- Joins a hydraulic wheel motor to the end of a steel axle tube on an amphibious robot.
- Datum: centre of the face that the motor sits on.
- Motor: spigot of 124.9 mm diameter, reaching 10 mm behind the face; behind it the body is 118 mm across. Four clearance holes for M12 lie on a 162 mm circle, at 45° to the vertical, in ears 17 mm thick. The ears' corners reach a radius of 95 mm.
- Axle tube: coaxial, 139.7 mm outside, 130.2 mm bore, also S235.
- Wheel load: up to 4.5 kN, 137 mm outboard of the face. Drive torque peaks at 950 N m.
- Mud, water and kerb shocks.
- The motor must sit central on the tube although the joint to the tube is made hot.
- 240 a year.

Keeping the motor central after a hot joint decides the order of work. A ring is laser-cut from 12.7 mm S235 plate and welded to its tube. Only then are the 125 mm pilot bore and the four M12 threads machined, so this weld can't move the motor's centre.

The outside diameter is 190 mm, which supports the motor's ears right to their corners. It also leaves a step around the tube for the fillet weld, 5 mm wide where the threads pass, and 8 mm of metal outside each thread.

The plate gives each M12 about one diameter of thread. The wheel's moment is 4.5 kN × 0.137 m = 0.62 kN m. The wheel pushes up, so the two lower screws, 115 mm below the upper pair, take about 2.7 kN of pull each. The 950 N m of torque adds 2.9 kN of shear per screw. A 1 mm chamfer leads the motor's spigot in.

The part in FreeCAD (millimetres):

```python
"""Motor flange. Welded to its axle tube on the bench; pilot and threads are cut afterwards.
z = 0 is the face that is welded to the tube's end; the motor sits on the other, at z = 12.7."""

from math import cos, radians, sin

import FreeCAD as App
import Part
from FreeCAD import Vector

FLANGE = 12.7
MOTOR_PILOT = 125
MOTOR_BOLTS = 162
MOTOR_FLANGE_D = 190


def ring(d, count, start=0):
    return [(d / 2 * cos(radians(start + 360 * k / count)), d / 2 * sin(radians(start + 360 * k / count))) for k in range(count)]


def half(*corners):
    """The half section, as (radius, height), of a round piece."""
    points = [Vector(r, 0, z) for r, z in corners]
    return Part.Face(Part.makePolygon(points + points[:1]))


def disc(d, z0, z1, at=(0, 0)):
    x, y = at
    return Part.makeCylinder(d / 2, z1 - z0, Vector(x, y, z0))


section = half((MOTOR_PILOT / 2, 0), (MOTOR_FLANGE_D / 2, 0), (MOTOR_FLANGE_D / 2, FLANGE), (MOTOR_PILOT / 2 + 1, FLANGE), (MOTOR_PILOT / 2, FLANGE - 1))
flange = section.revolve(Vector(0, 0, 0), Vector(0, 0, 1), 360)
flange = flange.cut([disc(12, 0, FLANGE, at) for at in ring(MOTOR_BOLTS, 4, 45)])

result = flange
Part.show(result)
```
